A dosing pump needs the cylinder that its 10 mm plunger runs in. It screws into a valve body; take the floor of that port as zero. The port is 15 mm across from the floor up and has an M16 x 1 thread in its top 8 mm, and its mouth is at 11 mm. An O-ring 11.5 x 1.5 seals on the floor. The plunger's face travels from 0.3 to 32.3 mm, and its upper guide ring reaches 51.8 mm. From 12 to 64 mm the cylinder lies in a heated cradle, 18.3 mm wide and open in front. The plunger's drive comes down to 73 mm. Oil is at 60 °C, for food contact, and reaches 102 bar when the needle is blocked. The cylinder is unscrewed for cleaning. Production is 300 a year.

Oil should touch one smooth bore with no step at the bottom. The cylinder is therefore bored right through, and its nose stands on the port's floor; the shoulder above the thread stays 0.5 mm clear of the body. The nose is 11.5 mm across, and the ledge 1.2 mm up squeezes the O-ring by 20 percent.

An 18 mm outside fills the cradle closely for heat and still lifts out. The top is at 57.5 mm, with a 2 mm taper that leads the seals in, so the parallel bore ends at 55.5 mm, above the guide ring's highest place. Two flats, 16 mm across, take a spanner. They lie inside the cradle, from 52.5 mm up, so the cylinder is first lifted out together with the valve body and then unscrewed.

At the thread relief the ring is 14.5 mm over 10 mm. There 102 bar gives 29 MPa, far below the yield of 316. It is turned from bright bar, and the bore is ground for the seals.

The part in FreeCAD (millimetres):

```python
"""Barrel. Bored through: its nose stands on the valve body's floor, which the plunger all but touches.

z = 0 is the shoulder above the thread, 11.5 mm above that floor.
"""

import FreeCAD as App
import Part
from FreeCAD import Vector

BOTH = (1, -1)
FINE_PITCH = 1.0
PLUNGER_D = 10
FACE_GLAND = (3.8, 1.2)
BARREL_D, BARREL_L, BARREL_FLATS = 18, 46, (16, 5)
BARREL_THREAD, BARREL_THREAD_L, BARREL_SPIGOT, BARREL_PILOT, BARREL_NOSE = 16, 8, 11.5, 14.9, 11.5


def turned(profile):
    """Revolves a closed profile of (diameter, z) about z."""
    points = [Vector(d / 2, 0, z) for d, z in profile]
    face = Part.Face(Part.makePolygon(points + points[:1]))
    return face.revolve(Vector(0, 0, 0), Vector(0, 0, 1), 360)


def spigot(thread, length):
    """A fine thread under a shoulder at z = 0, from its tip to its relief."""
    root = thread - 1.5 * FINE_PITCH
    return [(root, -length), (thread, 0.75 * FINE_PITCH - length), (thread, -1.5 * FINE_PITCH), (root, -1.5 * FINE_PITCH), (root, 0)]


def spanner_flats(flats, z):
    return [Part.makeBox(flats, flats / 2, z[1] - z[0], Vector(-flats / 2, min(s * flats / 2, s * flats), z[0]))
            for s in BOTH]


thread, gland = spigot(BARREL_THREAD, BARREL_THREAD_L), FACE_GLAND[1] - BARREL_SPIGOT
part = turned([(PLUNGER_D, -BARREL_SPIGOT), (BARREL_NOSE, -BARREL_SPIGOT), (BARREL_NOSE, gland), (BARREL_PILOT, gland), (BARREL_PILOT, -BARREL_THREAD_L), *thread[1:],
               (BARREL_D, 0), (BARREL_D, BARREL_L - 0.5), (BARREL_D - 1, BARREL_L), (PLUNGER_D + 1.4, BARREL_L), (PLUNGER_D, BARREL_L - 2)])
part = part.cut(spanner_flats(BARREL_FLATS[0], (BARREL_L - BARREL_FLATS[1], BARREL_L)))

result = part.removeSplitter()
Part.show(result)
```
